Three motor wires run along the top of each arm of a quadcopter, in the wash of the propeller. This cover keeps them together and protects them.

- Wires: 2 mm diameter, side by side at 2.1 mm pitch, so 6.2 mm wide in all.
- Arm: flat on top, 10 to 11 mm wide along this stretch.
- Measured inboard from the motor's axis, the spinning bell ends at 17 mm and a body plate begins at 94.4 mm. The wires need room to come down from the motor and to climb over that plate.
- Stones and grass hit it. It must not snag.
- 80,000 a year.

Nothing changes along the wires, so the cover is a length of profile sawn off at 52.5 mm. Polycarbonate takes knocks from stones without cracking.

The section is a closed, low tube, 9.2 mm wide and 4 mm high. Its floor and roof are 0.8 mm thick, its sides about 0.6 mm and its bevelled shoulders 0.65 mm. Inside, 2.4 mm of height leaves 0.2 mm above and below the wires, and 7.6 mm at the floor takes the three side by side. The sides lean in and the shoulders are bevelled, so grass slides off.

The closed floor gives about 480 mm² for adhesive film, so the arm needs no holes. It also keeps the wires off the arm's edges.

The cover runs from 34 to 86.5 mm inboard of the motor's axis. That leaves 17 mm to the bell and about 8 mm before the body plate, where the wires climb.

The part in CadQuery (millimetres):

```python
"""Wire cover. The origin is at its inboard end, 86.5 mm from the motor's axis, at mid height; x runs outward to the motor, z up."""

import cadquery as cq

COVER_W, COVER_H, COVER_WALL, COVER_LEAN, COVER_BEVEL, COVER_FROM, COVER_TO = 9.2, 4, 0.8, 0.7, 0.7, -86.5, -34


def both_sides(half):
    """The corners of an outline that is symmetric about the y axis."""
    return half + [(-x, y) for x, y in reversed(half)]


def cover_corners(inset):
    """Sloping sides and bevelled shoulders."""
    w, h = COVER_W / 2 - inset, COVER_H / 2 - inset
    bevel = COVER_BEVEL - inset / 2
    return both_sides([(w, -h), (w - COVER_LEAN * 2 * h / COVER_H, h - bevel), (w - COVER_LEAN * 2 * h / COVER_H - bevel, h)])


cover = (
    cq.Workplane("YZ")
    .polyline(cover_corners(0)).close()
    .polyline(cover_corners(COVER_WALL)).close()
    .extrude(COVER_TO - COVER_FROM)
)

result = cover
```
